- Job: body of a servo motor; holds the stator, joins two end shields and sheds about 550 W to still air.
- Datum: front end face and shaft axis. The shields' faces are 438 mm apart.
- Front shield: spigot 167.98 x 20. Rear shield: spigot 170.98 x 10. Each spigot carries an O-ring that stands out 0.5 mm.
- Stator core: 170 across, 128 to 368 mm from the datum, put in from the rear; keyed by two M8 screws from the top at 143 and 173.
- Four M6 rods run from shield to shield on a 194 circle, at 55° and every 90°. An 8 mm dowel enters 12 mm at 35°. Angles run anticlockwise from the right, seen from behind.
- On top: terminal box (M5 at 40 and 98, 19 each side, and at 98 on the middle; 30 mm lead hole at 69), M10 eyebolt at 244, connector at 414 (18 mm hole with a 20 x 2 O-ring round it, four M3 on a 32 circle).
- M12 flange bolts at 76 x 76 mm from the axis go in from behind.
- 300 N m peak torque; room 240 mm square; 3,000 a year.

Nearly everything here runs lengthwise: cooling fins, rod holes and room for the flange bolts. So I extrude it in 6063-T6, which conducts heat well, and saw it to 440, which leaves 1 mm to face at each end.

The section is 200 square. Fins with gaps 8 to 14 mm deep give about 0.8 m², against 0.35 for a plain square. The gaps are shallow at the middle of each side, where the round bore comes closest, so about 5 mm of wall remains. The top loses its middle gaps and keeps a 58 mm flat for box, eyebolt and connector. Corner channels with a 12 mm cove let an 18 mm socket head pass with 0.9 to spare.

The bore steps down from the rear: 171, 169.9, 168. The core passes the first seat freely, shrinks into the second and stops on the third's shoulder. All three are bored in one chucking, and both ends are faced to 438, square to them, so the shields' bearings line up with the core. Lead-ins of 0.7 x 2 spare the O-rings. The rod holes are 7.5 as extruded and need no drilling.

The model, in build123d:

```python
"""Housing. Z = 0 is its front end face; Z points to the rear and Y up.

Sizes that end in _X are places along the motor from the face of its flange, 22 mm ahead of that end.
"""

from functools import cache
from math import cos, radians, sin, tan
from build123d import *

DRAFT = 1.5
LEAD_IN = (0.7, 2)  # across and along, where an O-ring or the stator enters
TAP_RUN, DRILL_RUN = 2, 4  # pitches by which a thread and its hole pass the screw's tip
PITCH = {3: 0.5, 4: 0.7, 5: 0.8, 6: 1, 8: 1.25, 10: 1.5, 12: 1.75}
HOUSING_X, HOUSING_L, HOUSING_W = 22, 438, 200
FIN_GAPS = [(3, 7.8, 9.5), (11.2, 16.8, 10.5), (20.2, 25.8, 12), (29.2, 35, 14), (41, 46, 14), (52, 61, 14), (64, 67, 8)]  # from, to, depth
LAND_GAPS = 3  # so many gaps are closed on each side of the top's middle
LOW_FINS = 2  # the outermost pairs of the top stand so much lower
FIN_EDGE_R = 0.6
CHANNEL_AT, CHANNEL_LIP = 70, 9  # the corner channels, along which the mounting bolts go in
COVE_AT, COVE_R = 77.5, 12
EXTRUDED_BORE, FRONT_BORE, REAR_BORE = 166, 168, 171
ROD_CIRCLE = 194
ROD_ANGLE = 55
ROD_WAY = 7.5
DOWEL, DOWEL_PLAY, DOWEL_DEPTH = (8, 24), 0.2, 12.5  # clocks the housing on the front shield
LEAD_WAY_X, LEAD_WAY_D = 91, 30
GROOVE_DEPTH = 1.5
CORE_X = 150
CORE_L = 240
STATOR_D = 170
STATOR_SEAT_D = STATOR_D - 0.1
LOCK_SCREW = (8, 16)
LOCK_SCREW_X = (165, 195)
GASKET_GAP = 1.25
BOX_X = 85
BOX_FLOOR = 4
PLINTH_AT = (LEAD_WAY_X - BOX_X, 0)
BOX_SCREW, BOX_SCREW_GRID = (5, 14), (58, 38)
BOND_AT = (PLINTH_AT[0] + BOX_SCREW_GRID[0] / 2, 0)
EYE_X = 266
EYE_THREAD = (10, 17)
POST_X = 436
POST_BORE = 18
POST_FLANGE_T = 3.5
POST_SCREW = (3, 10)
POST_CIRCLE = 32
POST_SEAL_D = 24


def polar(r, angle):
    return r * cos(radians(angle)), r * sin(radians(angle))


def circle_of(d, count, start=0):
    return [polar(d / 2, start + 360 * k / count) for k in range(count)]


def grid_of(length, width):
    return [(i * length / 2, j * width / 2) for i, j in ((-1, -1), (1, -1), (1, 1), (-1, 1))]


def lean(height, angle=DRAFT):
    return height * tan(radians(angle))


def depths(screw, grip):
    """Depth of the thread and of the drilled hole for a screw that first passes grip of other pieces."""
    size, length = screw
    return length - grip + TAP_RUN * PITCH[size], length - grip + DRILL_RUN * PITCH[size]


def half_section(points):
    """Points (radius, z) as a face to revolve about Z; a third number rounds that corner."""
    with BuildSketch() as sketch:
        Polygon(*[p[:2] for p in points], align=None)
        for r, z, *radius in points:
            if radius:
                fillet(sketch.vertices().sort_by_distance((r, z, 0))[0], radius[0])
    return Plane.XZ * sketch.sketch


@cache
def tapped_hole(size, thread, drilled):
    """A blind tapped hole from z = 0 downward: the thread, the core hole and the drill's point."""
    core = (size - PITCH[size]) / 2
    with BuildPart() as hole:
        revolve(half_section([(0, 0), (size / 2, 0), (size / 2, -thread), (core, -thread), (core, -drilled), (0, -drilled - lean(core, 20))]), Axis.Z)
    return hole.part


ROD_PLACES = circle_of(ROD_CIRCLE, 4, ROD_ANGLE)
DOWEL_AT = polar(ROD_CIRCLE / 2, 90 - ROD_ANGLE)
BOX_PLACES = [(PLINTH_AT[0] + x, y) for x, y in grid_of(*BOX_SCREW_GRID)]
FLOOR_PLACES = [*BOX_PLACES, BOND_AT]
POST_PLACES = circle_of(POST_CIRCLE, 4, 45)
BOX_SCREW_DEPTHS = depths(BOX_SCREW, BOX_FLOOR + GASKET_GAP)
POST_SCREW_DEPTHS = depths(POST_SCREW, POST_FLANGE_T)


def corner_channel():
    half = HOUSING_W / 2
    lip = half - CHANNEL_LIP
    with BuildSketch() as sketch:
        with BuildLine():
            cove = CenterArc((COVE_AT, COVE_AT), COVE_R, 160, 130)
            Polyline(cove @ 0, (CHANNEL_AT, lip), (CHANNEL_AT, half + 1), (half + 1, half + 1), (half + 1, CHANNEL_AT), (lip, CHANNEL_AT), cove @ 1)
        make_face()
        fillet([sketch.vertices().sort_by_distance((*p, 0))[0] for p in ((CHANNEL_AT, lip), (lip, CHANNEL_AT))], COVE_R)
    return sketch.sketch


@cache
def housing_profile():
    half = HOUSING_W / 2
    channel = corner_channel()
    with BuildSketch() as sketch:
        Rectangle(HOUSING_W, HOUSING_W)
        with PolarLocations(0, 4):
            add(channel, mode=Mode.SUBTRACT)
        for side in (0, 90, 180, 270):
            for start, end, depth in FIN_GAPS[LAND_GAPS if side == 90 else 0:]:
                with Locations(*[Rot(0, 0, side) * Pos(half, way * (start + end) / 2) for way in (1, -1)]):
                    SlotOverall(2 * depth, end - start, mode=Mode.SUBTRACT)
        low = sum(FIN_GAPS[-2][:2]) / 2
        with Locations(*[(way * (low + CHANNEL_AT + 2) / 2, half) for way in (1, -1)]):
            Rectangle(CHANNEL_AT + 2 - low, 2 * LOW_FINS, mode=Mode.SUBTRACT)
        fillet([v for v in sketch.vertices() if max(abs(v.X), abs(v.Y)) > half - LOW_FINS - 0.01], FIN_EDGE_R)
        Circle(EXTRUDED_BORE / 2, mode=Mode.SUBTRACT)
        with Locations(*ROD_PLACES):
            Circle(ROD_WAY / 2, mode=Mode.SUBTRACT)
    return sketch.sketch


def housing_bore():
    """Three seats that step down from the rear: rear shield, stator, front shield."""
    across, along = LEAD_IN
    shoulder = CORE_X - HOUSING_X
    mouth = shoulder + CORE_L + along
    return [(REAR_BORE / 2 + across, HOUSING_L), (REAR_BORE / 2, HOUSING_L - along), (REAR_BORE / 2, mouth + along), (STATOR_SEAT_D / 2, mouth),
            (STATOR_SEAT_D / 2, shoulder), (FRONT_BORE / 2, shoulder), (FRONT_BORE / 2, along), (FRONT_BORE / 2 + across, 0)]


half = HOUSING_W / 2
top = Plane(origin=(0, half, -HOUSING_X), x_dir=(0, 0, 1), z_dir=(0, 1, 0))
with BuildPart() as part:
    extrude(housing_profile(), HOUSING_L, dir=(0, 0, 1))
    revolve(half_section([(0, HOUSING_L), *housing_bore(), (0, 0)]), Axis.Z, mode=Mode.SUBTRACT)
    for x, d in ((LEAD_WAY_X, LEAD_WAY_D), (EYE_X, EYE_THREAD[0]), *[(x, LOCK_SCREW[0]) for x in LOCK_SCREW_X]):
        with Locations(top * Pos(x, 0)):
            Hole(d / 2, half / 2)
    with Locations(top * Pos(POST_X, 0)):
        CounterBoreHole(POST_BORE / 2, POST_SEAL_D / 2, GROOVE_DEPTH, half / 2)
    with Locations(*[top * Pos(BOX_X + x, y) for x, y in FLOOR_PLACES]):
        add(tapped_hole(BOX_SCREW[0], *BOX_SCREW_DEPTHS), mode=Mode.SUBTRACT)
    with Locations(*[top * Pos(POST_X + x, y) for x, y in POST_PLACES]):
        add(tapped_hole(POST_SCREW[0], *POST_SCREW_DEPTHS), mode=Mode.SUBTRACT)
    with Locations(Pos(*DOWEL_AT) * Rot(180, 0, 0)):
        Hole((DOWEL[0] + DOWEL_PLAY) / 2, DOWEL_DEPTH)

result = part.part
```
